Two of these carry the swinging handle of an optical module, one on each side of its die-cast nose. Distances are outward from the nose's side face, in mm.

- Plain hole in the casting: Ø1.0, 2.8 deep.
- A latch plate, 0.35 to 0.65, slides past the pin in a slot 1.4 wide and stops against it.
- The handle's leg, 0.75 to 1.25, turns on the pin in a Ø1.4 hole and must stay on with about 0.1 of end play.
- Nothing may stand beyond 2.05.
- Worst load on each pin: the leg pushes 38 N rearward and 15 N upward, while the plate pushes 34 N forward.
- Fitted last from outside, with no access behind; never removed.
- 200,000 a year.

With a blind hole and access from one side only, a press fit is the simplest hold. The pin is cold headed from 304 wire, which suits 200,000 a year and leaves the metal work-hardened.

The shank is 1.015 mm in a 1.0 mm hole and 2.2 mm long, so 0.6 mm stays free at the bottom. Its tip is chamfered 0.1 mm to start straight. A shoulder of 1.3 mm diameter seats on the nose and sets the depth: it is 1.35 mm long, which leaves the leg its 0.1 mm of end play under the head. The head, 1.8 mm across and 0.4 thick, ends at 1.75, inside the limit.

The weakest section is the shank at the nose's face. There the moments are 38 x 1.0 - 34 x 0.5 = 21 Nmm and 15 x 1.0 = 15 Nmm, together 26 Nmm. On a 1.015 mm shank that is about 250 MPa, which cold-worked wire carries.

CAD program (OpenSCAD, mm):

```openscad
// Pivot pin, pressed into the nose up to its shoulder. The shank is knurled; the knurl isn't drawn.
//
// z = 0 is the underside of the head, 1.35 mm out from the nose's side face, and +z points outward.

$fn = 96;

EDGE_R = 0.2;
PLAY = 0.1;
NOSE_W = 15.4;
BAIL_T = 0.5;
BAIL_Y = 8.7;
PIN_HEAD = 1.8;
PIN_HEAD_H = 0.4;
PIN_TIP = 0.1;
PIN_D = 1;
PIN_L = 2.2;
PIN_TIGHT = 0.015;
STUD_D = 1.3;
JOURNAL_L = BAIL_Y + BAIL_T / 2 + PLAY - NOSE_W / 2;
PIVOT_R = (PIN_D + PIN_TIGHT) / 2;
PIVOT_END = -JOURNAL_L - PIN_L;
PIVOT_SHANK = [[0, PIVOT_END], [PIVOT_R - PIN_TIP, PIVOT_END], [PIVOT_R, PIVOT_END + PIN_TIP],
               [PIVOT_R, -JOURNAL_L], [STUD_D / 2, -JOURNAL_L], [STUD_D / 2, 0]];

module pin() {
    head_edge = [for (a = [0 : 360 / $fn : 90])
        [PIN_HEAD / 2 - EDGE_R + EDGE_R * cos(a), PIN_HEAD_H - EDGE_R + EDGE_R * sin(a)]];

    rotate_extrude()
        polygon(concat(PIVOT_SHANK, [[PIN_HEAD / 2, 0]], head_edge, [[0, PIN_HEAD_H]]));
}

pin();
```
